- Left forearm and fist of a toy robot. It swivels by hand on the upper arm, keeps its pose and holds push-in tools.
- Datum: centre of the upper arm's lower end face, with the arm hanging.
- Upper arm (ABS): section 5.8 × 6 mm with rounded corners. Its axis leans 11° from upright, lower end outward. Along that axis, from the datum down, stand a 5 mm peg, 5.5 mm long, then a square-shouldered barb, 6.5 mm across, that ends at 7.3 mm.
- Tool: a round bar of 3.6 mm with at least 12 mm free. Its axis passes 19.9 mm below, 10.1 mm ahead and 1.7 mm outward of the datum, and rises forwards at 27°. It enters from the front.
- Loads: 70 N pull along the upper arm; a tool of up to 8 g.
- The elbow should turn with 20 to 150 mN m.
- 50,000 a year, for children of three and over.

Both the elbow and the fist have to grip something hard and let it move, so one elastic material can do both jobs. I mould the forearm solid in TPU, with no spring, screw or seam.

**Elbow:** a closed 4.8 mm bore squeezes the 5 mm peg. I expect about 120 mN m new and 50 once the bore has relaxed, to be tested. The barb is pressed in warm and rests on a full ledge; 70 N over 13.5 mm² is 5.2 MPa. A hollow 7.4 mm wide lets the upper arm's end turn.

**Fist:** the forearm is bent 27 degrees, which puts the hand square to the bar. Palm and fingers leave a 3.3 mm gap, 0.3 mm under the bar, and open toward the fingertips so that they can spring. The thumb closes the gap, and a funnel behind it guides the bar in.

The model, in build123d:

```python
"""Left forearm."""

import functools
import math
from build123d import *

WALL = 1.5
DRAFT = 1.0
RELIEF = 0.4  # the funnel's tool reaches so far past the hand
LEAD = 0.3  # extra depth of the barb's pocket and of the funnel
LINE_W = 0.5  # chamfer at the mouth of the elbow's bore
ELBOW_SQUEEZE, GRIP_SQUEEZE = 0.2, 0.3  # the soft forearm's bores are so much under peg, barb and bar
LINK_SPLAY = 11  # the upper arm's lean, in degrees
SPRUE_FLAT = 6.7
ELBOW_BEND, ELBOW_HOLLOW_D, ELBOW_HOLLOW_H, ELBOW_FLARE = 27, 7.4, 6, 12
ELBOW_PEG_D = 5
ELBOW_GRIP = 5.5
BARB_D, BARB_LAND, BARB_LEAD, BARB_TIP_D = 6.5, 0.3, 40, 4  # lead: degrees a side
WRIST = (13.3, -1.6, 5.8, -3.5, 4.3, 2.8, 2.3, 1)
FOREARM = [(-3.2, 0.2, 3.2, -5.4, -2, 2.1, 2, -3.4), (-2.2, -2.2, 5.2, -6.9, 0.6, 2.2, 2, -2), (0.3, -4.7, 6.4, -7.5, 3.2, 2.5, 2, -0.2), (3.3, -5.8, 6.6, -7.6, 4.2, 2.7, 2, 1),
           (6.3, -4.5, 6.5, -7, 4, 2.8, 2, 1), (9.5, -2.3, 6.2, -5.7, 3.8, 2.9, 2.1, 1), WRIST]
HAND = [WRIST, (16.3, -1.9, 7.6, -4.3, 5.8, 2.7, 2.5, 1), (20, -1.8, 8.5, -4.6, 6.5, 2.9, 2.7, 1), (23, -2.2, 8.2, -4.8, 6.7, 3.1, 3, 1),
        (26, -3.6, 7.1, -4.6, 6.7, 3.2, 3.1, 1), (28.2, -2.4, 5.2, -3.1, 6.1, 3, 2.8, 1), (29.3, -0.6, 3.7, -1.2, 4.8, 2.6, 2.4, 1), (29.7, 1, 2.4, 0.4, 1.6, 2.2, 2.2, 1)]
GUARD = [(-0.4, 3.8, 5.2, -1.8, 0.2, 2.2, 2.2, -0.6), (0.7, 2, 7.6, -4.2, 2, 2.6, 2.2, 0), (3, 1, 8.1, -5.8, 2.8, 3, 2.4, 0.7), (7, 1, 7.8, -5.5, 2.6, 3, 2.4, 0.8),
         (10, 1.6, 7.2, -4, 2.3, 2.8, 2.4, 0.8), (11.5, 3.4, 5, -1, 1.6, 2.2, 2.2, 0.8)]
ELBOW_SCOOP = ((0, 0.2, 4.6), (3.6, 0.2, 5.3), 2.1)  # from, to, radius
FOREARM_CREASE = ((4.5, -0.9, 4.5), (11.5, -0.1, 3.9), 0.9)
WRIST_RIDGE = ((8, 5, 1.9), (15, 4.7, 2.3), 1.7)
THUMB = [(12.5, 0.2, 3.8, 1, 3, 2), (15.5, -2.2, 5, 0.6, 6, 2.3), (18, -3.2, 3.4, 1.6, 7.5, 2.3), (20.3, -3.7, 0.6, 3, 8.4, 2.3), (22.3, -3.8, -0.4, 4.2, 8.2, 2.2), (23.6, -2.6, -1.6, 5.8, 6.8, 2)]
FINGER_LINES, FINGER_PATH = (3, -1), [(19.5, 9.6), (24, 7.8), (27.4, 5.1), (28.8, 1.7), (27.8, -1.5), (25.7, -2.9), (23, -3.3)]
VALLEY_HALF, VALLEY_DEPTH, FINGER_R = 1.9, 1.2, 3.5
BAR_D = 3.6
GRIP_AT = (22.3, 1.7)
GRIP_D = BAR_D - GRIP_SQUEEZE
GRIP_FLARE = 1.2
GRIP_REACH = 8
GRIP_SKEW = 12  # the gap opens toward the fingertips, the way its side core draws


def tan(degrees):
    return math.tan(math.radians(degrees))


def sin(degrees):
    return math.sin(math.radians(degrees))


def cos(degrees):
    return math.cos(math.radians(degrees))


def oval(a0, a1, b0, b1, fullness, under=None, widest=None):
    """A section between a0, a1 and b0, b1. Fullness 2 is an ellipse, 4 nearly square; below its widest line it may be another."""
    widest = (b0 + b1) / 2 if widest is None else widest
    points = []
    for turn in range(90, 450, 15):
        n, high = (fullness, b1 - widest) if sin(turn) > 0 else (under or fullness, widest - b0)
        reach = (abs(cos(turn)) ** n + abs(sin(turn)) ** n) ** (-1 / n)
        points.append(((a0 + a1 + (a1 - a0) * reach * cos(turn)) / 2, widest + high * reach * sin(turn)))
    return Face(Wire(Edge.make_spline(points, periodic=True, parameters=list(range(25)))))


def even(rows, count):
    """Rows at even steps, on curves that pass through the given ones without overshoot."""
    steps = [math.hypot(b[0] - a[0], max(abs(v - u) for u, v in zip(a[1:5], b[1:5]))) for a, b in zip(rows, rows[1:])]
    rates = [[(v - u) / h for u, v in zip(a, b)] for a, b, h in zip(rows, rows[1:], steps)]
    slopes = [rates[0], *([2 * p * q / (p + q) if p * q > 0 else 0 for p, q in zip(a, b)] for a, b in zip(rates, rates[1:])), rates[-1]]
    for i in range(count):
        s, k = i * sum(steps) / (count - 1), 0
        while k < len(steps) - 1 and s > steps[k]:
            s, k = s - steps[k], k + 1
        t, h = s / steps[k], steps[k]
        yield [(1 + 2 * t) * (1 - t) ** 2 * a + t * (1 - t) ** 2 * h * p + t * t * (3 - 2 * t) * b + t * t * (t - 1) * h * q
               for a, b, p, q in zip(rows[k], rows[k + 1], slopes[k], slopes[k + 1])]


def lofted(rows, plane=Plane.XY):
    """A smooth solid through rows of (place along the plane's normal, a0, a1, b0, b1, fullness)."""
    with BuildPart() as solid:
        loft([plane.offset(row[0]) * oval(*row[1:]) for row in even(rows, 2 * len(rows))])
    return solid.part


def rod(start, end, radius):
    """A round-ended rod between two points."""
    way = Vector(end) - Vector(start)
    place = Plane(origin=start, z_dir=way)
    with BuildPart() as solid:
        with BuildSketch(Plane(start, place.z_dir, place.y_dir)):
            with Locations((way.length / 2, 0)):
                SlotCenterToCenter(way.length, 2 * radius)
            split(bisect_by=Plane.XZ)
        revolve(axis=Axis(start, way))
    return solid.part


def turned(profile, axis=Axis.Z, plane=Plane.XZ, rounds=()):
    """A solid of revolution; rounds are (corner, radius)."""
    with BuildPart() as solid:
        with BuildSketch(plane) as section:
            Polygon(*profile, align=None)
            for corner, radius in rounds:
                fillet(section.vertices().sort_by_distance(profile[corner])[0], radius)
        revolve(axis=axis)
    return solid.part


LEFT = 1


def forearm_place(hand):
    """The forearm on the upper arm's lower end face: x along the forearm, z out of its top."""
    return Rot(0, LINK_SPLAY, 0) * Rot(-hand * ELBOW_BEND, 0, 0) * Location(Plane((0, 0, 0), (0, 0, -1), (0, -hand, 0)))


def barb(under=0, longer=0):
    """The outline of the elbow's barb, from its square shoulder down to the axis."""
    r, land = (BARB_D - under) / 2, -ELBOW_GRIP - BARB_LAND
    end = land - (BARB_D - BARB_TIP_D) / 2 / tan(BARB_LEAD)
    tip = (BARB_TIP_D - under) / 2
    return [(r, -ELBOW_GRIP), (r, land), (tip, end), *([(tip - longer * tan(DRAFT), end - longer)] if longer else []), (0, end - longer)]


def finger_line(z):
    """The tool for the valley between two fingers."""
    half, depth = VALLEY_HALF, VALLEY_DEPTH
    with BuildPart() as tool:
        with BuildLine(Plane.XY.offset(z)) as path:
            Spline(FINGER_PATH)
        with BuildSketch(Plane(path.line @ 0, (0, 0, 1), path.line % 0)) as valley:
            with BuildLine():
                RadiusArc((0, 0), (half, -depth), -FINGER_R)
                Polyline((half, -depth), (half, -2 * depth), (-half, -2 * depth), (-half, -depth))
                RadiusArc((-half, -depth), (0, 0), -FINGER_R)
            make_face()
        sweep(valley.sketch, path.line)
    return tool.part


def grip():
    """The tool for the fist's bore: open between palm and fingertips, which squeeze the bar, and with a funnel behind the thumb."""
    r, top = GRIP_D / 2, max(row[4] for row in HAND)
    mouth = r + GRIP_REACH * tan(DRAFT)
    with BuildPart() as tool:
        with BuildSketch():
            with BuildLine():
                ThreePointArc((r, 0), (0, r), (-r, 0))
                Polyline((-r, 0), (-mouth, -GRIP_REACH), (mouth, -GRIP_REACH), (r, 0))
            make_face()
        extrude(amount=GRIP_REACH, both=True)
        add(Rot(0, 0, -90) * turned([(0, top - WALL - LEAD), (r - 0.2, top - WALL - LEAD), (r + GRIP_FLARE, top + RELIEF), (0, top + RELIEF)]))
    return Pos(*GRIP_AT) * Rot(0, 0, GRIP_SKEW) * tool.part


def elbow_socket():
    """The tool for the hollow in which the upper arm's end turns, the closed bore that grips its peg, and the barb's pocket with a ledge all round."""
    r, hollow = (ELBOW_PEG_D - ELBOW_SQUEEZE) / 2, ELBOW_HOLLOW_D / 2
    mouth = [(0, ELBOW_HOLLOW_H), (hollow + ELBOW_HOLLOW_H * tan(ELBOW_FLARE), ELBOW_HOLLOW_H), (hollow, 0), (r + LINE_W, 0), (r, -LINE_W)]
    return forearm_place(LEFT).inverse() * turned([*mouth, (r, -ELBOW_GRIP), *barb(ELBOW_SQUEEZE, LEAD)])


@functools.cache
def make_left_forearm():
    """Solid, as soft limbs are. Along +x from the elbow, y outward, z out of its top."""
    with BuildPart() as part:
        add(lofted(FOREARM, Plane.YZ))
        add(lofted(HAND, Plane.YZ))
        add(lofted(GUARD, Plane.YZ))
        add(rod(*WRIST_RIDGE))
        for z in FINGER_LINES:
            add(finger_line(z), mode=Mode.SUBTRACT)
        add([rod(*ELBOW_SCOOP), rod(*FOREARM_CREASE)], mode=Mode.SUBTRACT)
        add(grip(), mode=Mode.SUBTRACT)
        add(lofted(THUMB, Plane.YZ))
        add(elbow_socket(), mode=Mode.SUBTRACT)
        split(bisect_by=Plane(Rot(0, 0, GRIP_SKEW) * Rot(0, ELBOW_BEND, 0)).offset(-SPRUE_FLAT))
    return part.part


result = make_left_forearm()
```
